A wall has to part the dust-tight switch room of a substation from its ventilated transformer room, and this part is the half behind the 10 kV switchgear, needed 200 times a year. From the middle of the house and the floor, it reaches 1060 mm out to a door post and up toward a ceiling at 2290 mm, against which a foam strip 15 mm wide and 6 mm high is to be squeezed to 4 mm; at the middle it meets the wall's other half. The strip ends 48 mm short of the door post; from there on the flange of the house's header lies over the wall, its underside at 2288 mm. Beyond the wall's edge the header is hollow and open toward the wall; a baffle shuts that hollow 34 mm behind the wall's switch-room face. The end of the switchgear row stands against its switch-room side, with three cable gland nuts, 54 mm over their corners, sticking out at 355, 555 and 755 mm from the middle and 260 mm up, while light cable supports are attached on the transformer side.

The switchgear stands directly against this wall, so one face has to stay flat. I make it a tray of 2 mm DC01, 1060 x 2286 mm, with every fold turned toward the transformer room. Laser, press brake and a short weld in each corner are enough for 200 a year, and it is welded in and painted with the house.

- **Sides:** 40 mm flanges stiffen the tall sheet and give weld faces, one to the door post and one to the wall's other half.
- **Top:** the sheet ends 4 mm under the ceiling, which is the foam strip's squeezed height. A 20 mm fold gives the 15 mm strip a flat seat behind the bend.
- **Foot:** the same 20 mm fold stands on the floor for welding.
- **Holes:** three of 66 mm let the gland nuts pass. They leave about 6 mm round the nuts' corners, so the nuts can be put on from the transformer room once the row stands.
- **Corners:** folding alone would leave each corner of the tray open by 5 x 5 mm, which makes a hole of 10 x 5 mm at top and foot where the halves meet, and dust would pass into the switch room. So I fill each corner with 5 mm square steel along the whole 20 mm of the fold, welded tight and dressed flush before the part is fitted. The other half needs the same, or 5 x 5 mm stays open beside mine at top and foot; I ask its designer to fill its corners too.
- **Sealing:** three more ways for dust are closed from the transformer room after painting. A 2 mm slot stays under the header over the outer 48 mm; I have it filled with sealant. The side flange at the door post ends 7 mm under the header's flange, so the header's hollow is open to the transformer room through a hole 7 mm high and 14 mm long, from the fold to the baffle; it is plugged with foam cord and sealed over. The rings round the nuts are backed only by the row's bare side, so they are filled with sealant once the nuts are tight.

The model, in CadQuery:

```python
"""HV partition."""

import cadquery as cq

WIDTH = 2200
WALL_TOP = 2420
CHANNEL_H = 126
FLOOR_T = 4
FLOOR = CHANNEL_H + FLOOR_T
SKIN = 2
WALL = 40
LIP = 20
BEND = 3
POST_H = WALL_TOP - FLOOR
PARTITION_W = WIDTH / 2 - WALL
PARTITION_H = POST_H - 4
HV_FRONT = 105
NUT_WAYS = {40: 66, 25: 48}
POLE_Y = (240, 440, 640)
HV_EXIT_Z = 260


def channel(plane, width, depth, length):
    """A sheet folded up along two opposite edges, extruded from the plane."""
    bend = BEND + SKIN
    return (
        plane.moveTo(0, depth)
        .lineTo(0, bend)
        .tangentArcPoint((bend, 0), relative=False)
        .lineTo(width - bend, 0)
        .tangentArcPoint((width, bend), relative=False)
        .lineTo(width, depth)
        .lineTo(width - SKIN, depth)
        .lineTo(width - SKIN, bend)
        .tangentArcPoint((width - bend, SKIN), relative=False)
        .lineTo(bend, SKIN)
        .tangentArcPoint((SKIN, bend), relative=False)
        .lineTo(SKIN, depth)
        .close()
        .extrude(length)
    )


def partition():
    """Half of the wall to the transformer room; X runs from the middle of the house."""
    bend = BEND + SKIN
    sides = channel(cq.Workplane("XY", origin=(0, 0, bend)), PARTITION_W, WALL, PARTITION_H - 2 * bend)
    ends = channel(cq.Workplane("ZY", origin=(PARTITION_W - bend, 0, 0)), PARTITION_H, LIP, PARTITION_W - 2 * bend)
    corners = (  # square steel, welded in where the folds leave the tray open
        cq.Workplane("XZ")
        .pushPoints([(x, z) for x in (bend / 2, PARTITION_W - bend / 2) for z in (bend / 2, PARTITION_H - bend / 2)])
        .rect(bend, bend)
        .extrude(-LIP)
    )
    return sides.union(ends).union(corners)


holes = (
    cq.Workplane("XZ")
    .pushPoints([(WIDTH / 2 - HV_FRONT - y, HV_EXIT_Z) for y in POLE_Y])
    .circle(NUT_WAYS[40] / 2)
    .extrude(-SKIN)
)

result = partition().cut(holes)
```
